A sheet-metal rack for test rods is welded to the side of a round post by one edge only. Two of these parts, one above the other, brace it from behind.

- Datum: the post's axis. The post is 88.9 mm across.
- The rack is 2 mm sheet. Its back face is flat and upright, 1 mm behind the post's axis, and runs from the post's surface outward for 248 mm.
- The part joins the post to the rack's back face.
- Rack and rods weigh about 1.4 kg. The real load is being knocked forwards and backwards in use and while hosing down.
- Behind the rack, 50 mm is free.
- No pocket may hold water.
- 120 a year.

Knocks bend the rack about its welded edge, where a 2 mm sheet is weakest. A level plate standing on its back face gives that place depth, so the part is a flat triangle of 2 mm 304, cut by laser like the rack.

At the post it is 31 mm deep. It tapers to 3 mm at its tip, 140 mm from the post's surface, because the bending falls off outward. The blunt 3 mm end does not burn away under the weld.

The post side is cut to a radius of 44.55 mm, 0.1 mm more than the post's. It wraps about 45° of the post and gives a weld of some 35 mm. A plain level plate has no fold in which water could stand.

The part in CadQuery (millimetres):

```python
"""Rack gusset. About the post's axis."""

import cadquery as cq

POST_D = 88.9
POST_R = POST_D / 2
COPE_R = POST_R + 0.1
SHEET = 2
GUSSET_LAND = 3
RACK_GUSSET_L = 140
RACK_GUSSET_W = 32

back, tip = SHEET / 2, POST_R + RACK_GUSSET_L
gusset = (
    cq.Workplane("XY")
    .polyline([(0, back), (tip, back), (tip, back + GUSSET_LAND), (POST_R, RACK_GUSSET_W), (0, RACK_GUSSET_W)])
    .close()
    .extrude(SHEET)
    .cut(cq.Workplane("XY").circle(COPE_R).extrude(SHEET))
)

result = gusset
```
